To keep a small robot's nose on the ring we want about 12 g as low and far forward as it will go. The place is a pocket in the belly, open downward.

From the robot's front edge (y), centreline (x) and floor (z), in mm: the pocket is 43 x 12.8, centred at y 16, with its roof at z 4.8. Nothing may hang below z 0.7. A sensor board 7.6 wide shares the pocket, from y 7.6 to 20.0, and looks at the floor. Two M2 screws come down through the roof at (±17.6, 16), with their tips at z 2, and must hold the weight up. Two more M2 screws enter from the sides at y 17.5, z 3.8, through 5 mm bosses that stand in to x ±21.2, and end at x ±20.8.

It will be scraped by the ring now and then. One per robot, 200 robots a year.

Mild steel is dense enough here: a 3.8 mm plate with its coat nearly fills the height from the roof to the limit and weighs about 12 g. It is laser cut from 4 mm S235, ground to 3.8 mm, drilled and tapped in a jig, and powder coated with the threads plugged.

The grinding is for the coat's sake. A plate left at 4 mm hangs too low once coated: 0.06 to 0.08 mm of powder on each face puts its underside at z 0.64 to 0.68, up to 0.06 mm below the limit of z 0.7, and hot-rolled sheet can be 0.2 mm over its thickness besides. Ground to 3.8 mm before coating, it ends at z 0.84 to 0.88 and weighs 11.7 g.

The outline is 42 x 11.8 mm, which leaves 0.5 mm to the pocket's walls, and 0.2 mm to the side screws' bosses, for the coat and the pocket's scatter. A notch 9 mm wide, open to the front, runs back to y 20.2 and clears the sensor board. Behind it a 1.7 mm bridge keeps the two halves in one piece.

The M2 holes, 35.2 mm apart, are tapped right through, and the screws engage 2.7 mm of thread below the coat.

The side screws would reach 0.2 mm into the ends, so both ends are relieved there: one with a slot 0.7 mm deep, the other with two round nicks of 1 mm radius.

CAD program (build123d, mm):

```python
"""Ballast. x and y are the robot's; z = 0 is the steel's underside, 0.93 above the floor with the coat on its top."""

from math import hypot
from build123d import *

SIDES = (1, -1)  # left, right
M2 = 2
BALLAST_L = 42
BALLAST_W = 11.8
BALLAST_R = 1.3
BALLAST_Y = 16
BALLAST_T = 3.8  # ground from 4 mm sheet; the coat adds up to 0.16
BALLAST_HOLES = 35.2
NOTCH_W, NOTCH_END, NOTCH_R = 9, 20.2, 0.6
NICK_R, NICKS_Y, SLOT_R = 1, (16.2, 18), 0.7  # clear the side screws' tips; the point between the two nicks is 0.4 shorter


def pair(x, y):
    return [(s * x, y) for s in SIDES]


def corners_at(sketch, points):
    return [v for v in sketch.vertices() if any(hypot(v.X - x, v.Y - y) < 1e-3 for x, y in points)]


BALLAST_SCREWS = pair(BALLAST_HOLES / 2, BALLAST_Y)


def ballast_outline():
    end, front = BALLAST_L / 2, BALLAST_Y - BALLAST_W / 2
    with BuildSketch() as outline:
        with Locations((0, BALLAST_Y)):
            RectangleRounded(BALLAST_L, BALLAST_W, BALLAST_R)
        with Locations((0, NOTCH_END)):
            Rectangle(NOTCH_W, BALLAST_W, align=(Align.CENTER, Align.MAX), mode=Mode.SUBTRACT)
        fillet(corners_at(outline, pair(NOTCH_W / 2, NOTCH_END) + pair(NOTCH_W / 2, front)), NOTCH_R)
        with Locations(*[(-end, y) for y in NICKS_Y]):
            Circle(NICK_R, mode=Mode.SUBTRACT)
        with Locations((end, sum(NICKS_Y) / 2)):
            SlotCenterToCenter(NICKS_Y[1] - NICKS_Y[0], 2 * SLOT_R, rotation=90, mode=Mode.SUBTRACT)
    return outline.sketch


outline = ballast_outline()
with BuildPart() as ballast:
    extrude(outline, amount=BALLAST_T)
    with Locations(*BALLAST_SCREWS):
        Hole(M2 / 2)  # tapped M2

result = ballast.part
```
